Close the rear end of an arcade cabinet's sheet-metal roof.

- Datum: finished outer face, seen from behind; x right from the middle, y into the cabinet, z up from the roof's underside, mm.
- The roof shell is 1 mm steel, 850 wide and 110 high outside, with R65 shoulders. It ends at y 1.
- The shell's bottom edges turn inward at z 0 and end at x ±393.
- The rear wall's top flange, 16 deep, comes up against z 0 from below, so this end needs a flat underside there.
- An earth lead comes up at x -405, y 10.5 and must be bolted to this piece with an M4 terminal.
- Two people lift the roof by its edges, about 20 kg with all that hangs in it.
- Indoor use, 300 a year.

What is asked for is a lid with a stiff lower edge. It is 1 mm DC01, laser-cut and folded, welded to the shell and powder-coated with it.

- The face has the shell's full outline, 850 x 110 mm with R65 shoulders, so it covers the shell's end and is welded round the rim.
- The lower edge folds in 34 mm to give the flat underside that meets the rear wall, then up 22 mm. This lip makes a channel of the edge, so it does not bow when the roof is lifted, and puts no raw edge under the hands.
- The fold is 785 mm wide and fits between the shell's turned-in edges with 0.5 mm at each side.
- Beyond the fold the face stops 2 mm above the underside, clear of the shell's own bends.
- A 4 mm hole at x -394, z 40 takes a pressed M4 stud, close to where the earth lead arrives. Powder insulates, so the stud's thread and a 12 mm circle round it on the inner face must be masked before coating; the earth terminal sits on bare steel.

CAD program (FreeCAD, mm):

```python
"""Roof back."""

import FreeCAD as App
import Part
from FreeCAD import Vector

Y = Vector(0, 1, 0)
STUD_HOLE = 4
WIDTH = 850
HEIGHT = 1900
HW = WIDTH / 2
T = 1
ROOF_Z = 1790
ROOF_H = HEIGHT - ROOF_Z
ROOF_R = 65
SILL = 34
INNER_X = HW - SILL
ROOF_BOND = (-394, 40)


def pierce(shape, points, d, way, depth=8):
    """Round holes, centred on the points."""
    for p in points:
        shape = shape.cut(Part.makeCylinder(d / 2, depth, p - way * (depth / 2), way))
    return shape


def long_edges(shape, length, z):
    """The edges of a given length, centred at height z."""
    return [e for e in shape.Edges
            if abs(e.Length - length) < 1e-4 and abs(e.CenterOfMass.z - z) < 1e-4]


def roof_end():
    # Upright sheet, with round top corners
    panel = Part.makeBox(WIDTH, T, ROOF_H - 2 * T, Vector(-HW, 0, 2 * T))
    panel = panel.makeFillet(ROOF_R, long_edges(panel, T, ROOF_H))

    # Folded sill with its upturned lip
    half = INNER_X + 1.5
    points = [(0, 10), (0, 0), (SILL, 0), (SILL, 22),
              (SILL - T, 22), (SILL - T, T), (T, T), (T, 10)]
    profile = [Vector(-half, y, z) for y, z in points]
    sill = Part.Face(Part.makePolygon(profile + profile[:1])).extrude(Vector(2 * half, 0, 0))
    sill = sill.makeFillet(T, long_edges(sill, 2 * half, T))
    sill = sill.makeFillet(2 * T, long_edges(sill, 2 * half, 0))

    return panel.fuse(sill).removeSplitter()


blank = roof_end()
result = pierce(blank, [Vector(ROOF_BOND[0], 0, ROOF_BOND[1])], STUD_HOLE, Y)
Part.show(result)
```
